Three walking legs of a pool cleaner are each moved through a 3 mm stroke by a small crank on the rotor's shaft, so 90,000 cranks are needed a year. Each slides onto the 5.9 mm shaft between a fixed face and a 2 x 10 mm cross pin, whose centre lies 8.9 mm from that face and which must both drive the crank and hold it on. The acetal leg runs on it with an eye of 12.7 mm bore and 6 mm length, and must not slip off outward; the leg pushes with up to 20 N at 750 rpm, in water that carries sand.

An acetal eye turning in sandy water needs a hard, rust-free partner of another material. Turning an off-centre stainless part 90,000 times a year is slow. Pressing and sintering gives the eccentric form directly, as every face can be formed along one axis.

The journal is 12.5 mm across and 6.6 mm long, so the eye has 0.2 mm of running play and 0.6 mm endwise. It stands 1.5 mm off the shaft's axis for the 3 mm stroke. With the 6 mm bore, the thinnest wall is 6.25 - 1.5 - 3 = 1.75 mm.

A disc 15.5 mm across and 3 mm thick closes the outer end and keeps the leg on. A slot 2.1 mm deep across that end swallows the cross pin. Its sides open by 5° so that the punch releases. One pin thus drives the crank and holds it, with no thread or key.

The part in CadQuery (millimetres):

```python
"""Eccentric. Its throw is toward -y. The disc keeps the leg on."""

import cadquery as cq

SHAFT_D = 5.9  # the crank's bore is 0.1 wider
CROSS_PIN_D = 2
THROW, ECCENTRIC_D, ECCENTRIC_L, DISC_D, DISC_T = 1.5, 12.5, 6.6, 15.5, 3
PIN_SLOT, PIN_SUNK = CROSS_PIN_D + 0.2, CROSS_PIN_D + 0.1


def pin_slot(z):
    """Across the end of a hub at z; the shaft's pin in it drives the hub and keeps it on."""
    return (
        cq.Workplane("XY", origin=(0, 0, z - PIN_SUNK))
        .rect(PIN_SLOT - 0.2, 2 * DISC_D)
        .extrude(PIN_SUNK, taper=-5)
    )


length = ECCENTRIC_L + DISC_T
disc = cq.Workplane("XY", origin=(0, -THROW, ECCENTRIC_L)).circle(DISC_D / 2).extrude(DISC_T)
bore = cq.Workplane("XY").circle(SHAFT_D / 2 + 0.05).extrude(length)
eccentric = (
    cq.Workplane("XY", origin=(0, -THROW, 0))
    .circle(ECCENTRIC_D / 2)
    .extrude(ECCENTRIC_L)
    .union(disc)
    .cut(bore)
    .cut(pin_slot(length))
)

result = eccentric
```
